Design the weatherproof case that holds a distance sensor beside a field camera, looking the same way as the lens, for 50 cameras a year. The sensor is 20 x 20 x 12 mm with two M2 screws 26 mm apart and two 7 mm apertures 8 mm apart on its front, and it looks out through a glass disc 20 mm in diameter and 2 mm thick. On the camera's flat side wall, 3 mm thick, are two M3 threads 36 mm apart in a vertical line, and a 6 mm hole for the wires lies 20 mm behind the middle of that line; dust, dew and showers must stay out, and the sensor has to be reachable for exchange.

A sealed case with a true sensor face and few joints is easiest as one block of 6061, milled and painted. It measures 50 x 50 x 30 mm and opens only at the rear, so one flat rim takes the gasket and cover.

The room is 32 x 44 mm and 22 deep, with 5.5 mm corners for the cutter. The sensor is screwed to its floor. A 17 mm opening there clears both apertures, which span 15 mm, and leaves a ledge for the glass in its 20.2 mm recess.

The front wall is 8 mm thick because the two M3 mounting screws run sideways through it, outside the sealed room. Their heads sink 24 mm deep, so 30 mm screws reach the camera's wall. The side walls are 9 mm thick and hold the four M3 cover threads. The wire hole passes through one of them, in line with the camera's. Water can creep between the case and the camera's wall, so a rubber sleeve 7 mm across and 12 mm long is pressed through both holes and closes them round the wires. The mounting screws end 1 mm inside the camera, so they are set in sealant.

The part in FreeCAD (millimetres):

```python
"""Finder pod, the distance sensor's case. It looks along +y, with z up; the camera's wall lies at x = -25, and the middle between its two threads at y = z = 0."""

import FreeCAD as App
import Part
from FreeCAD import Vector

X, Y = Vector(1, 0, 0), Vector(0, 1, 0)
PITCH = {2: 0.4, 3: 0.5, 4: 0.7, 5: 0.8, 6: 1, 8: 1.25}
TAP_DRILL = {2: 1.6, 3: 2.5, 4: 3.3, 5: 4.2, 6: 5, 8: 6.8}
CLEAR = {2: 2.4, 3: 3.4, 4: 4.5, 5: 5.5, 6: 6.6, 8: 8.5}
COUNTERBORE = {3: 6, 4: 8, 5: 9.5}
THREAD = {2: 4.6, 3: 7, 4: 10, 5: 10}  # usual depth of a blind thread
POD_W = 50
POD_Y = (-26, 4)
POD_BACK = 8
POD_SCREW = (20.5, 14)
POD_BOLT_Z = 18
POD_WIRE = (-20, 0)
FINDER_SCREWS, POD_WIRE_D, WINDOW_D, WINDOW_T = (-13, 13), 6, 20, 2


def corners(a, b):
    return [(i * a, j * b) for i in (-1, 1) for j in (-1, 1)]


def block(x, y, z, r):
    """A cuboid between limits, with its edges along y rounded."""
    box = Part.makeBox(x[1] - x[0], y[1] - y[0], z[1] - z[0], Vector(x[0], y[0], z[0]))
    edges = [e for e in box.Edges if abs(e.Vertexes[0].Y - e.Vertexes[1].Y) > 0.001]
    return box.makeFillet(r, edges)


def holes(shape, points, along, d, depth):
    for at in points:
        shape = shape.cut(Part.makeCylinder(d / 2, depth, Vector(*at), along))
    return shape


def tapped(shape, points, along, m):
    """Blind threads, drilled three pitches deeper."""
    depth = THREAD[m]
    shape = holes(shape, points, along, m, depth)
    return holes(shape, points, along, TAP_DRILL[m], depth + 3 * PITCH[m])


def counterbored(shape, points, along, m, seat, depth):
    shape = holes(shape, points, along, COUNTERBORE[m], seat)
    return holes(shape, points, along, CLEAR[m], depth)


POD_BOLTS = [(POD_Y[1] - POD_BACK / 2, z) for z in (-POD_BOLT_Z, POD_BOLT_Z)]


def pod_room(y):
    return block((-16, 16), y, (-22, 22), 5.5)


def make_finder_pod():
    half, floor = POD_W / 2, POD_Y[1] - POD_BACK
    pod = block((-half, half), POD_Y, (-half, half), 2)
    pod = pod.cut(pod_room((POD_Y[0], floor)))
    pod = holes(pod, [(0, floor, 0)], Y, WINDOW_D - 3, POD_BACK)
    pod = holes(pod, [(0, POD_Y[1], 0)], -Y, WINDOW_D + 0.2, WINDOW_T)
    pod = tapped(pod, [(x, POD_Y[0], z) for x, z in corners(*POD_SCREW)], Y, 3)
    pod = tapped(pod, [(0, floor, z) for z in FINDER_SCREWS], Y, 2)
    pod = counterbored(pod, [(half, y, z) for y, z in POD_BOLTS], -X, 3, half - 1, POD_W)
    pod = holes(pod, [(-half, *POD_WIRE)], X, POD_WIRE_D, half)
    return pod


result = make_finder_pod()
Part.show(result)
```
